Two free wheels carry the rear of a small floor robot, about 1.3 N each, over hard floors at 0.21 m/s. Each turns on a fixed 2 mm steel pin, 10.5 mm above the floor, in a pocket that is 9.7 mm wide at the pin and leaves 12 mm of radius round it. The robot often swings to a new heading, so the wheels are also dragged sideways; they run dry among dust and hair, and 400,000 are needed a year.

A wheel that runs dry on steel wants acetal, which needs neither grease nor a bush.

The pin's height makes it 21 mm across and leaves 1.5 mm to the pocket. The hub is 9 mm wide and the tread only 7, so just the small hub faces can touch the pocket's sides. The long 2.15 mm bore also keeps the wheel from tilting under side drag. The bearing pressure is only 1.3/(2 x 9) = 0.07 MPa.

The tread is crowned by 0.3 with rounded edges, so it touches near its middle and turns on the spot more easily. The crown is also where the mould parts. Between rim and hub a central web of 1.5 mm keeps the sections thin, and each half of the mould forms one side.

CAD program (build123d, mm):

```python
"""Idler: a free rear wheel, drawn about its own centre with its axis upright. In the robot that axis lies level, 10.5 above the floor."""

from functools import cache
from math import radians, tan
from build123d import *

ADD, CUT = Mode.ADD, Mode.SUBTRACT
ORIGIN = [(0, 0)]
THIN = 1.5
DRAFT = 0.6
LEAD = 0.3
LOOSE = 2.15
IDLER_D = 21
IDLER_W = 7
IDLER_HUB = 9


def lean(height, draft=DRAFT):
    return abs(height) * tan(radians(draft))


def outline(corners, plane=Plane.XY):
    """A polygon; a corner with a third number is rounded to that radius."""
    with BuildSketch() as sk:
        points = [c[:2] for c in corners]
        anticlockwise = sum(a[0] * b[1] - a[1] * b[0] for a, b in zip(points, points[1:] + points[:1])) > 0
        Polygon(*(points if anticlockwise else points[::-1]), align=None)
        for x, y, r in (c for c in corners if len(c) > 2):
            fillet(sk.vertices().sort_by_distance((x, y, 0))[0], r)
    return plane * sk.sketch


def turned(section, places=ORIGIN, mode=ADD):
    """A half section (r, z) revolved about an upright axis at each place."""
    with BuildPart() as solid:
        revolve(outline(section, Plane.XZ), Axis.Z)
    with Locations(*places):
        add(solid.part, mode=mode)


def bore(places, d, z0, z1, draft=DRAFT, lead=0):
    """Holes d across at their mouth z0, with a lead-in, narrowing toward z1."""
    mouth = [(d / 2 + lead, z0), (d / 2, z0 + (lead if z1 > z0 else -lead))] if lead else [(d / 2, z0)]
    turned([(0, z0), *mouth, (d / 2 - lean(z1 - z0, draft), z1), (0, z1)], places, CUT)


def pin_hole(places, d, z0, z1, lead=0):
    bore(places, d, z0, z1, 0, lead)


@cache
def make_idler():
    r, w, hub, web = IDLER_D / 2, IDLER_W / 2, IDLER_HUB / 2, THIN / 2
    half = [(r - 0.3, w, 0.8), (r - 2, w), (r - 2.1, web), (2.4, web), (2.3, hub), (0, hub)]
    with BuildPart() as idler:
        turned([(p[0], -p[1], *p[2:]) for p in half[::-1]] + [(r, 0)] + half)
        pin_hole(ORIGIN, LOOSE, hub, -hub, LEAD)
    return idler.part


result = make_idler()
```
